On a clay thrower's pedal lever stands a post that stretches the main spring. Datum: the centre of the lever's 30 mm wide top face, 91 mm behind the lever's pivot.

The spring pulls on an 8 mm threaded tension bolt, which passes through the post 5 mm left of the datum, 60 mm behind it and 153 mm above it. A 24 mm washer and a nut bear on the rear face, with another nut in front. The pull is at most 800 N, forward and 13 to 28 degrees upward from the lever's line.

A beam runs past with its side 20 mm to the right of the datum. Under it, a 6 mm plate reaches in to 4 mm right of the datum. This is the pedal's upper stop: the post's front edge meets it about 100 mm up the post, 30 mm ahead of the post's rear face. The throwing arm sweeps overhead, so stay below 172 mm. The foot may run forward along the lever to 31 mm behind the pivot. The lever is mild steel. Yearly need: 3,000, for outdoor use.

The bolt should pull square to the plate, so the post leans back 21.5 degrees, near the middle of the pull's range.

A flat plate would be weak in that direction. I fold 5 mm S235 into an angle: a 26 mm wide face for the bolt and a side flange that runs forward. The flange is deepest at the foot and tapers to 13 mm at the top, following the bending moment. At 100 mm up, 800 N on a 64 mm lever gives 51 N·m and about 65 MPa, with the angle's skew bending counted. The flange's lower edge is cut to lie along the lever for welding.

The right side stays 8 mm clear of the beam. The 8.3 mm hole begins only 3 mm from the bend, so it is drilled after folding to keep it round. The blank is laser cut. A 30 mm V-die needs a flange of about 21 mm, and the top has only 13 mm, so the blank keeps the flange at least 22 mm deep right up to the top, and the spare is cut off after folding. The post is powder coated once welded.

The part in CadQuery (millimetres):

```python
"""Post. The origin is on the lever's top face, 1 mm left of the datum.

x is to the right. The other axes lean back 21.5 degrees with the post:
z runs up along the plate, and y points forward, square to it.
"""

from math import radians, tan
import cadquery as cq

CLOSE = {8: 8.3, 10: 10.3}  # close-fitting holes, by bolt size
POST_T = 5
POST_LEAN = 21.5
POST_W = 26
POST_H = 178
POST_FLANGE = (56, 13)
POST_HOLE = (-4, 164)


t, half, (wide, narrow) = POST_T, POST_W / 2, POST_FLANGE
drop = tan(radians(POST_LEAN))  # the flange's foot follows the lever

# sheet t thick, bent to an inside radius of t
folded = (
    cq.Workplane("XY")
    .moveTo(-half, 0)
    .lineTo(half - 2 * t, 0)
    .radiusArc((half, 2 * t), -2 * t)
    .lineTo(half, wide)
    .lineTo(half - t, wide)
    .lineTo(half - t, 2 * t)
    .radiusArc((half - 2 * t, t), t)
    .lineTo(-half, t)
    .close()
    .extrude(POST_H + t, both=True)
)

side = (
    cq.Workplane("YZ")
    .polyline([
        (-t, 0),
        (2 * t + 1, 0),
        (3 * t, -3 * t * drop),
        (wide, -wide * drop),
        (narrow, POST_H),
        (narrow, POST_H + t),
        (-t, POST_H + t),
    ])
    .close()
    .extrude(POST_W, both=True)
)

front = (
    cq.Workplane("XZ")
    .moveTo(-half, POST_HOLE[1])
    .lineTo(-half, -wide)
    .lineTo(POST_W, -wide)
    .lineTo(POST_W, POST_H)
    .lineTo(half - 2 * t - 1, POST_H)
    .radiusArc((-half, POST_HOLE[1]), -14)
    .close()
    .moveTo(*POST_HOLE)
    .circle(CLOSE[8] / 2)
    .extrude(wide, both=True)
)

post = folded.intersect(side).intersect(front)

result = post
```
